Each drawer of a freezer rack shows a paper card, 68 x 32 mm and up to 0.4 mm thick. We need the part that holds it on the drawer's flat front, a 1.0 mm stainless plate. The card is changed by hand from above, with the drawer drawn out, and must not drop out below or sideways.

The datum is the centre of the fittings on that front. Handle fixings begin 39.5 mm to the left and right. The handle's bar passes 20 mm below the centre when it hangs, and 20 mm above when thrown right over. Nothing may stand more than 6 mm off the front, where the freezer door closes.

Only the card's weight loads it. It sees frost, melt water, detergent, ethanol and 121 °C steam. The yearly number is 3,000.

A back plate with three lips folded over holds the card at the sides and below and leaves the top open. It is stamped from 0.6 mm stainless steel 304 in a progressive die, which raises each lip square and then folds it over a blade.

The blade leaves a slot of 1.2 mm, so a 0.4 mm card drops in freely even when it is a little wavy. Outside it measures 72 x 35 mm and stands 2.4 mm off the front. That leaves 3.5 mm to each handle fixing and 2.5 mm to the bar.

The lips are mitred at the lower corners with a gap, so they miss each other as they fold and water can drain. They leave a window about 55 mm wide. Two spot welds, 38 mm apart, go through the back plate inside that window, where the electrode can reach. The lips' upper inner corners are rounded to 5 mm.

The model, in FreeCAD:

```python
"""Card holder. Lies on its back, open toward +y; a card slides in under three mitred lips."""

import FreeCAD as App
import Part
from FreeCAD import Vector

SHEET = 0.6
WELD_D, WELD_DENT = 3, SHEET / 10  # the electrodes press these dents when the pieces are welded in their jigs; nothing cuts them
HOLDER_W, HOLDER_H, HOLDER_LIP_R, MITRE_GAP = 72, 35, 5, 1
HOLDER_LIP = 8.4  # 10 is beyond the hemming tool's reach
HOLDER_WELD_PITCH = 38
HOLDER_WELD_UP = 5


def half_turn(centre, out, t):
    """Section of an open hem's fold, about centre and bulging along out."""
    up = Vector(0, 0, t)
    out = out * t
    section = [
        Part.Arc(centre + up * 2, centre + out * 2, centre - up * 2),
        Part.LineSegment(centre - up * 2, centre - up),
        Part.Arc(centre - up, centre + out, centre + up),
        Part.LineSegment(centre + up, centre + up * 2),
    ]
    return Part.Face(Part.Wire([edge.toShape() for edge in section]))


def lip(points):
    corners = [Vector(px, py, 3 * SHEET) for px, py in points]
    return Part.Face(Part.makePolygon(corners + corners[:1])).extrude(Vector(0, 0, SHEET))


x, y, leg = HOLDER_W / 2 - 2 * SHEET, HOLDER_H / 2 - 2 * SHEET, HOLDER_LIP - 2 * SHEET
top, low, wide = HOLDER_H / 2, MITRE_GAP - y, x - MITRE_GAP

# The right half: back plate, side fold, bottom fold, lips
back = Part.makeBox(x, top + y, SHEET, Vector(0, -y, 0))
side_fold = half_turn(Vector(x, low, 2 * SHEET), Vector(1, 0, 0), SHEET).extrude(Vector(0, top - low, 0))
bottom_fold = half_turn(Vector(0, -y, 2 * SHEET), Vector(0, -1, 0), SHEET).extrude(Vector(wide, 0, 0))

side_lip = lip([(x, low), (x, top), (x - leg, top), (x - leg, low + leg)])
corner = Vector(x - leg, top, 3.5 * SHEET)
side_lip = side_lip.makeFillet(HOLDER_LIP_R, [e for e in side_lip.Edges if e.CenterOfMass.isEqual(corner, 1e-4)])
bottom_lip = lip([(0, -y), (wide, -y), (wide - leg, leg - y), (0, leg - y)])

holder = back.multiFuse([side_fold, bottom_fold, side_lip, bottom_lip])
dent = Part.makeCylinder(WELD_D / 2, WELD_DENT, Vector(HOLDER_WELD_PITCH / 2, HOLDER_WELD_UP, SHEET - WELD_DENT))
holder = holder.cut(dent)
holder = holder.fuse(holder.mirror(Vector(0, 0, 0), Vector(1, 0, 0))).removeSplitter()

result = holder
Part.show(result)
```
